- Back half of the water chamber at the head of a cooled welding torch.
- Datum: the end of the torch's steel jacket; distances run toward the tip.
- A 7 mm copper tube for current and gas passes through on the axis.
- Two 3.5 mm water tubes, 5.9 mm to either side of it, end at 8 mm.
- The torch head closes the chamber with a 15.5 mm spigot from 17 to 22 mm, where its 18 mm shoulder begins.
- A ceramic tube with an 18.1 mm bore slides over the outside.
- All metal joints are brazed with silver-copper filler, which wants a gap of 0.1 mm on the diameter.
- Water: 3 bar, 1.2 l/min, up to 600 W.
- 40 a year.

Copper takes the heat to the water and brazes well to its copper neighbours. The piece is a small cup, turned from bar and drilled for the tubes.

Outside it is 18 mm, level with the head's shoulder, so the ceramic tube slides over both. It runs from 3 to 22 mm. The floor is 5 mm thick, which gives each of the three tubes 5 mm of brazed length. Their holes are 7.1 and 3.6 mm, for the filler's gap.

The chamber is bored to 15.6 mm. With the head's spigot in place, 9 mm of its length stays open round the middle tube. Water enters at one side and has to go round that tube to leave at the other. The wall is 1.2 mm, ample for 3 bar.

The tightest spot is the 0.55 mm of copper between the middle hole and each water hole. Filler closes the gaps on both sides of it, and a leak test after brazing has to confirm it.

The model, in build123d:

```python
"""Neck collar."""

import math
from collections import namedtuple
from build123d import *

Holes = namedtuple("Holes", "name side level spots d depth through tap tap_depth pitch sink sink_d reamed", defaults=(0, 0, 0, 0, 0, False))
LEAD_IN = 0.5


def grid(us, vs):
    return [(u, v) for u in us for v in vs]


def both(half, about=0):
    return about - half, about + half


def stepped(start, *steps):
    """The points (diameter, level) of a stepped shaft or bore: each step is a diameter and the level where it ends."""
    levels = [start, *(end for _, end in steps)]
    return [(d, level) for k, (d, _) in enumerate(steps) for level in levels[k:k + 2]]


def section(outside, inside=None, edge=LEAD_IN):
    """The closed half section of a turned piece, with a lead-in chamfer on each square outer corner."""
    points = outside + (inside or [(0, outside[0][1]), (0, outside[-1][1])])[::-1]
    out = []
    for a, b, c in zip(points[-1:] + points, points, points[1:] + points[:1]):
        before, after = Vector((b[0] - a[0]) / 2, b[1] - a[1]), Vector((c[0] - b[0]) / 2, c[1] - b[1])
        if edge and b[0] and min(before.length, after.length) > 2.9 * edge and before.normalized().cross(after.normalized()).Z > 0.99:
            before, after = before.normalized() * edge, after.normalized() * edge
            out += [(b[0] - 2 * before.X, b[1] - before.Y), (b[0] + 2 * after.X, b[1] + after.Y)]
        else:
            out.append(b)
    return out


BRAZE = 0.1
NECK_D = 7
WATER_D = 3.5
WATER_OFFSET = 5.9
WATER_SPOTS = grid(both(WATER_OFFSET), (0,))
HEAD_D = 18
CHAMBER_D = 15.6
COLLAR_X = (3, 22)
CHAMBER = (8, 17)
NECK_COLLAR = section(stepped(COLLAR_X[0], (HEAD_D, COLLAR_X[1])), stepped(COLLAR_X[0], (NECK_D + BRAZE, CHAMBER[0]), (CHAMBER_D, COLLAR_X[1])), 0.2)
COLLAR_HOLES = Holes("water tubes", "-Z", COLLAR_X[0], WATER_SPOTS, WATER_D + BRAZE, CHAMBER[0] - COLLAR_X[0], True)
ADD = Mode.ADD
CUT = Mode.SUBTRACT


def point(axis, level, spot=(0, 0)):
    u, v = spot
    return Vector({"X": (level, u, v), "Y": (u, level, v), "Z": (u, v, level)}[axis[-1]])


def way(side):
    return point(side, -1 if side[0] == "-" else 1)


def toward(side, level=0, spot=(0, 0), spin=0):
    """The place whose z points to that side."""
    return Location(Plane(point(side, level, spot), (0, 1, 0) if side[-1] == "X" else (1, 0, 0), way(side))) * Rot(0, 0, spin)


def shape(outline):
    """The sketch of an outline with rounded corners, or of a circle (u, v, d)."""
    if isinstance(outline, Face):
        return outline
    if isinstance(outline, tuple):
        return Face(Wire.make_circle(outline[2] / 2, Plane((*outline[:2], 0))))
    corners, ends, edges = [Vector(u, v) for u, v, _ in outline], [], []
    for a, b, c, (*_, radius) in zip(corners[-1:] + corners, corners, corners[1:] + corners[:1], outline):
        back, on = (a - b).normalized(), (c - b).normalized()
        half = math.radians(back.get_angle(on)) / 2
        ends.append([b + d * (radius / math.tan(half)) for d in (back, on)])
        if radius:
            edges.append(Edge.make_three_point_arc(ends[-1][0], b + (back + on).normalized() * (radius / math.sin(half) - radius), ends[-1][1]))
    edges += [Edge.make_line(p[1], q[0]) for p, q in zip(ends, ends[1:] + ends[:1]) if (p[1] - q[0]).length > 1e-6]
    return Face(Wire.combine(edges, 1e-5)[0])


def turned(points, axis="Z", spot=(0, 0), mode=ADD):
    """A half section of points (diameter, level) or (diameter, level, radius), revolved."""
    at = toward("+" + axis, 0, spot)
    half = shape([(p[0] / 2, p[1], p[2] if len(p) > 2 else 0) for p in points])
    revolve(at * (Plane.XZ * half), Axis(at.position, way(axis)), mode=mode)


def drilled(*groups, tip=0.18):
    """Holes with their counterbores, threads at the major diameter, and the drill's point where they are blind."""
    for h in groups:
        steps = [(h.sink_d, -h.sink)] * bool(h.sink) + [(h.tap, -h.tap_depth)] * bool(h.tap) + [(h.d, -h.depth)] * (h.depth > h.tap_depth)
        with BuildPart(mode=Mode.PRIVATE) as tool:
            turned([(0, 0), *stepped(0, *steps), (0, -h.depth - (0 if h.through or h.d > 25 else tip * h.d))])
        add([toward(h.side, h.level, spot) * tool.part for spot in h.spots], mode=CUT)


with BuildPart() as part:
    turned(NECK_COLLAR)
    drilled(COLLAR_HOLES)

result = part.part
```
